A robot's wrist is fitted as a finished unit, and one of its drive shafts then has to slide into a motor that is already in the forearm. The motor's rotor is a plain tube, 16 mm inside and 20 mm outside. We want an insert that turns it into a sliding coupling.

The shaft ends in an involute spline: module 0.3, 37 teeth, 20° pressure angle, 11.7 mm over the tips and 20 mm long. Its teeth are thinned by 0.04 mm for play, to 0.43 mm on the 11.1 mm pitch circle. When seated, it reaches 20 mm into the rotor from the motor's front face. A thinner shaft, under 8 mm, passes on through to another motor behind.

Torque peaks at 0.64 Nm, at up to 5,100 rpm. The insert can't be reached once the motor is built in. 800 a year.

Because nobody can reach it later, the insert has no screw or key. It is a plain C45 bush, pressed into the rotor flush with its front.

It is turned to 16.02 mm outside. The 0.02 mm of interference gives about 33 MPa of pressure, and over the 19 mm between the end chamfers this holds 0.12 × 33 × π × 16 × 19 × 8 ≈ 30 Nm, against 0.64 Nm.

The length of 20 mm matches the shaft's spline, so all of it is in use. The bore is reamed to 10.5 mm, and the 37 tooth spaces are broached through to 11.76 mm. That leaves 0.03 mm over the shaft's tips on each side. The wall behind the spaces is still 2.1 mm.

The flanks of the spaces are involutes, like those of the shaft's teeth. Straight flanks between the same corners would leave only 0.41 mm on the pitch circle for teeth of 0.43 mm, and the shaft wouldn't go in. The involute spaces are 0.47 mm wide there, which gives 0.02 mm of play at each flank.

The broach needs a way out, and so does the thinner shaft behind, so the hole is open at both ends. A chamfer at each mouth leads the shaft in.

The model, in build123d:

```python
"""A5 bush."""

import math
from collections import namedtuple
from build123d import *

LEAD_IN = 0.5
SHRUNK = 0.02  # interference of a seat that carries torque
SPLINE_MODULE = 0.3
SPLINE_L = 20
SPLINE_UNDER = 0.3
Spur = namedtuple("Spur", "module teeth start end")
A5_TUBE_D = 12
A4_TUBE_D = 16
UP = Plane.XY
Turned = namedtuple("Turned", "outer inner")


def polar(r, degrees, about=(0, 0)):
    return about[0] + r * math.cos(math.radians(degrees)), about[1] + r * math.sin(math.radians(degrees))


def spun(points, plane=Plane.XY):
    """The solid that a half section of (radius, height) sweeps about the plane's z."""
    with BuildPart() as solid:
        with BuildSketch(Plane(plane.origin, plane.x_dir, -plane.y_dir)):
            with BuildLine():
                Polyline(*points, close=True)
            make_face()
        revolve(axis=Axis(plane.origin, plane.z_dir))
    return solid.part


def contour(steps, way):
    """(radius, z) along the steps of a turned shape, each proud corner chamfered; way is 1 outside, -1 inside."""
    points, z = [], 0
    for k, (d, length, *cone) in enumerate(steps):
        drops = [way * (d - steps[j][0]) / 2 if 0 <= j < len(steps) else 2 for j in (k - 1, k + 1)]
        a, b = (0 if drop <= 0 or not d else LEAD_IN if min(drop, length) >= 2 else 0.3 for drop in drops)
        points += [(d / 2 - way * a, z), (d / 2, z + a)] if a else [(d / 2, z)]
        z += length
        along, inward = (cone[0], round(cone[0] * math.tan(math.radians(20)), 1)) if cone else (b, b)
        points += [(d / 2, z - along), (d / 2 - way * inward, z)] if b else [(d / 2, z)]
    return points


def turn(shape):
    """Adds a turned shape to the piece that is being built."""
    add(spun(contour(shape.outer, 1) + contour(shape.inner, -1)[::-1]))


def involute(pitch_r, half_angle, r):
    """Half the angle that a 20 degree involute tooth takes at radius r, in radians."""
    base, inv = pitch_r * math.cos(math.radians(20)), lambda a: math.tan(a) - a
    return half_angle + inv(math.radians(20)) - inv(math.acos(min(base / r, 1)))


def tip_d(gear):
    return gear.module * (gear.teeth + 2)


def spline_of(d):
    """The teeth on the end of a shaft of that diameter."""
    return Spur(SPLINE_MODULE, round((d - SPLINE_UNDER) / SPLINE_MODULE) - 2, 0, SPLINE_L + 1)


def spline_bore(d):
    return round(tip_d(spline_of(d)) - 4 * SPLINE_MODULE, 1)


def spline_space(d):
    """Points on both involute flanks of the broached space on +x, from just inside the bore to 0.03 past the tips of the shaft's spline."""
    teeth = spline_of(d).teeth
    inner, outer = spline_bore(d) / 2 - 0.02, tip_d(spline_of(d)) / 2 + 0.03
    flank = [(r, math.degrees(involute(SPLINE_MODULE * teeth / 2, math.pi / teeth / 2, r))) for r in (inner + (outer - inner) * (k / 4) ** 1.5 for k in range(5))]
    return [[polar(r, way * half) for r, half in flank] for way in (1, -1)]


def cut_spline_hole(d, start, end):
    left, right = spline_space(d)
    with BuildSketch(UP.offset(start)) as space:
        with BuildLine():
            Spline(*left)
            Spline(*right)
            Line(left[-1], right[-1])
            Line(left[0], right[0])
        make_face()
    room = extrude(space.sketch, end - start, dir=(0, 0, 1), mode=Mode.PRIVATE)
    with PolarLocations(0, spline_of(d).teeth):
        add(room, mode=Mode.SUBTRACT)


def bush_blank(d):
    return Turned([(A4_TUBE_D + SHRUNK, SPLINE_L)], [(spline_bore(d), SPLINE_L)])


d = A5_TUBE_D

with BuildPart() as bush:
    turn(bush_blank(d))
    cut_spline_hole(d, 0, SPLINE_L)

result = bush.part
```
